A plastic steering fin on an underwater vehicle needs a metal socket for its stainless 316 stock, so that the fin can be taken off and put back. From the fin's root face, the fin offers a round hole 12.2 mm across and 18 mm deep, with a 3.4 mm access hole in one flank at 9.5 mm; the stock is 7.95 mm across, reaches in 17.5 mm and has a flat 3.3 mm from its axis between 4.5 and 14.5 mm, on which an M3 set screw bears. Steering takes 0.20 N m and a stalled servo gives 1.3 N m, always in salt water; the yearly need is 120.

A set screw cut straight into plastic would strip, so this sleeve carries the thread and passes the torque to the fin through adhesive. It is 12 mm across and fills the hole's 18 mm depth, with 0.1 mm all round for the bond. At stall, 1.3 N m on a 6 mm radius is 217 N over 679 mm², or 0.32 MPa of shear, which is little for an epoxy.

The bore is 8 mm, a close sliding fit on the stock, with a small chamfer at the root end where the stock enters. That leaves a 2 mm wall, which holds four turns of M3. One cross hole is tapped at 9.5 mm, under the access hole and over the middle of the flat.

Stainless 316 matches the stock, so the two do not corrode each other. The sleeve is turned and reamed from bar, then tapped across in a jig.

The part in CadQuery (millimetres):

```python
"""Fin insert."""

import cadquery as cq

FIN_ROOT = 63.5
BUSH = (8, 10.03, 13, 4, 1)  # the stock's plain bearing: the sleeve shares only its bore, the first figure
INSERT_D = 12
INSERT_LENGTH = 18
FIN_SCREW = 3
FIN_SCREW_Z = 73

fin_insert = (
    cq.Workplane("XY")
    .circle(INSERT_D / 2)
    .circle(BUSH[0] / 2)
    .extrude(INSERT_LENGTH)
    .faces("<Z or >Z")
    .edges(cq.selectors.RadiusNthSelector(1))
    .chamfer(0.4)
    .faces("<Z")
    .edges(cq.selectors.RadiusNthSelector(0))
    .chamfer(0.3)
)

screw_hole = (
    cq.Workplane("XZ", origin=(0, 0, FIN_SCREW_Z - FIN_ROOT))
    .circle(FIN_SCREW / 2)
    .extrude(-INSERT_D)
)

result = fin_insert.cut(screw_hole)
```
